On a shaft inside a robot's tool head, a gear and a bearing must be kept apart while one end screw clamps them both.

The shaft is 14 mm in diameter between them, but narrows to 12 mm, the bearing's bore, in the last 2.5 mm. The bearing's inner ring is about 17 mm across, and the seal round it, which doesn't turn with it, lies 0.3 mm behind its face. Measured from the point where a second shaft's axis crosses it, the gear's end face is at +18.5 mm and the bearing's inner ring at −31 mm. The gear's bore is 15 mm, so there is no metal to press on inside that, and a keyway 5 mm wide breaks the face beside it. The second shaft comes in at right angles. The head of its end screw stops 10.5 mm from the first shaft's axis and turns there.

Clamp force is up to 8 kN. The part turns with the shaft, in grease, and slides on from the bearing's end during assembly. Make 2,000 a year.

A plain sleeve is all that's needed: 49.5 mm long, turned from C45 bar and oiled.

The outside is the one real choice. The turning screw head stops 10.5 mm from the axis. At 18 mm diameter the sleeve leaves 1.5 mm free there, and less its chamfer it still presses on a ring 1.2 mm wide on the gear's face, outside the 15 mm bore. At the other end it overhangs the bearing's ring by 0.5 mm, and clears the seal by 0.3 mm.

Inside it is 14.1 mm, so it slides along the 14 mm shaft without a press and stays nearly centred.

That leaves a wall of just under 2 mm. Its section is π/4 × (18² − 14.1²) = 98 mm², so 8 kN gives 81 MPa. The ends are pressed harder. On the gear's face, π/4 × (17.4² − 15²) less 6 mm² for the keyway leaves 55 mm², so 145 MPa. On the bearing's ring, π/4 × (17² − 14.7²) = 57 mm² gives 140 MPa. C45 yields at about 300 MPa or more, so it carries that without heat treatment.

Both ends are turned square, because a tilted end would cock the bearing's ring. Small 0.3 mm chamfers keep burrs off the clamped faces.

CAD program (CadQuery, mm):

```python
"""Cross spacer."""

import cadquery as cq

BEARING_WIDTH = 8  # 6001
TILT_Y = 36
MITRE_Z0 = 18.5
CROSS_FAR_BEARING = 5 - TILT_Y - BEARING_WIDTH  # the bearing's far face; the bearing sits on the shaft's 12 mm end

bore, outside, edge = 14.1, 18, 0.3
z0, z1 = CROSS_FAR_BEARING + BEARING_WIDTH, MITRE_Z0

result = (
    cq.Workplane("XY")
    .workplane(offset=z0)
    .circle(outside / 2)
    .circle(bore / 2)
    .extrude(z1 - z0)
    .edges("%CIRCLE")
    .chamfer(edge)
)
```
